Eight battery blocks, 16 kg in all, slide in and out of a case as one cartridge, and need a carrier. They form a row 560 × 90 mm, 101 mm high, and may each be 1 mm larger every way, with foam at the ends. Heights count from the carrier's underside, lengths from the case's front plane: the bay is 98 mm wide and ends at a wall at 581.4 mm; a pull handle is screwed on with M4 at height 49.3, 36 mm each side of the middle, seated at length 0.6; and a plug with M4 at height 105.3, 24 mm each side, seated at 580.8. A plastic hood, stiff lengthwise, covers the blocks from height 61.8 up and lies 2.4 mm thick under both seats. Lifting by the handle takes up to 180 N and mating the plug 80 N; 16,000 a year.

Galvanised steel of 1.2 mm needs no coating after punching and braking. The carrier is a channel 96 mm wide, with 1 mm of play a side, and its walls are 61.3 mm high.

At each end two corner tabs turn in and hold the row. The front ones also carry the handle in clinch nuts: 90 N on a 9.6 mm arm gives 864 / (56.3 × 1.2² / 6) = 64 MPa at the bend.

The plug sits well above the walls, so the rear tabs run up as two fingers, 16 mm wide. Alone they would bend under 80 N. The hood, clamped by the same screws, takes that force, and the fingers give way to its moulded length.

The floor runs on to the rear and ends in a rounded lip, 15 mm high. It leads into the bay and meets the end wall squarely, which sets how deep the plug mates.

The model, in CadQuery:

```python
"""Tray. Channel with corner tabs. The rear lip leads into the bay and meets the stop wall; two fingers carry the plug and give to the lid's length.

X points down, with the underside at X = 59.3, so a height is 59.3 - X. Y counts from the case's front plane, Z from the carrier's middle."""

import cadquery as cq

WIDTH = 130
T, BEND_R = 1.2, 1.2  # the case's sheet
BEND = T + BEND_R
OUT_X = WIDTH / 2
IN_X = OUT_X - T
CLINCH_HOLE = 5.4
BAY = 98
STOP_Y = 581.4
SLIDE = (560, 10, 4.5)
TRAY_W = BAY - 2
TRAY_Y = (3, 578.4)
TRAY_RIM_X = -2
TRAY_X = IN_X - SLIDE[2]
CORNER_Z, FINGER, HEEL = 16, (-53, 32), (15, 84)  # the corner tabs' edge; top and far edge of the rear ones' fingers; the rear lip
SEAT_Y = (TRAY_Y[0] - 2.4, TRAY_Y[1] + 2.4)
HANDLE_X = 10
HANDLE_PITCH = 72
PLUG_X = -46
PLUG_PITCH = 48
SIDES = (1, -1)

HANDLE_SCREWS = [(HANDLE_X, s * HANDLE_PITCH / 2) for s in SIDES]
LID_SCREWS = [(PLUG_X, s * PLUG_PITCH / 2) for s in SIDES]


def slab(xs, ys, zs):
    size = [max(v) - min(v) for v in (xs, ys, zs)]
    return cq.Workplane("XY", origin=(min(xs), min(ys), min(zs))).box(*size, centered=False)


front, rear = TRAY_Y
z = TRAY_W / 2

# Channel: floor and two side walls
ys = (front + BEND + T, rear - BEND - T)
channel = slab((TRAY_RIM_X, TRAY_X), ys, (-z, z)).edges("|Y and >X").fillet(BEND)
channel = channel.cut(
    slab((TRAY_RIM_X, TRAY_X - T), ys, (T - z, z - T)).edges("|Y and >X").fillet(BEND_R)
)

# Floor's full length, with the rear lip
zs = (-HEEL[1] / 2, HEEL[1] / 2)
lip = slab((TRAY_X - HEEL[0], TRAY_X), (SEAT_Y[0], STOP_Y), zs).edges("|Z and >X and >Y").fillet(BEND)
lip = lip.cut(
    slab((TRAY_X - HEEL[0], TRAY_X - T), (SEAT_Y[0], STOP_Y - T), zs)
    .edges("|Z and >X and >Y")
    .fillet(BEND_R)
)

# Corner tabs, bent in from the side walls
xs = (TRAY_RIM_X, TRAY_X - 5)
tabs = (
    slab(xs, TRAY_Y, (-z, z))
    .edges("|X")
    .fillet(BEND)
    .cut(slab(xs, (front + T, rear - T), (T - z, z - T)).edges("|X").fillet(BEND_R))
    .cut(slab(xs, (front - T, rear + T), (-CORNER_Z, CORNER_Z)))
)

tray = channel.union(lip).union(tabs)
for s in SIDES:
    tray = tray.union(slab((FINGER[0], TRAY_RIM_X), (rear - T, rear), (s * CORNER_Z, s * FINGER[1])))

# Clinch holes for the handle's and the lid's bushes
tray = tray.cut(
    cq.Workplane("XZ", origin=(0, front + T, 0))
    .pushPoints(HANDLE_SCREWS)
    .circle(CLINCH_HOLE / 2)
    .extrude(3 * T)
)
tray = tray.cut(
    cq.Workplane("XZ", origin=(0, rear - T, 0))
    .pushPoints(LID_SCREWS)
    .circle(CLINCH_HOLE / 2)
    .extrude(-3 * T)
)

result = tray
```
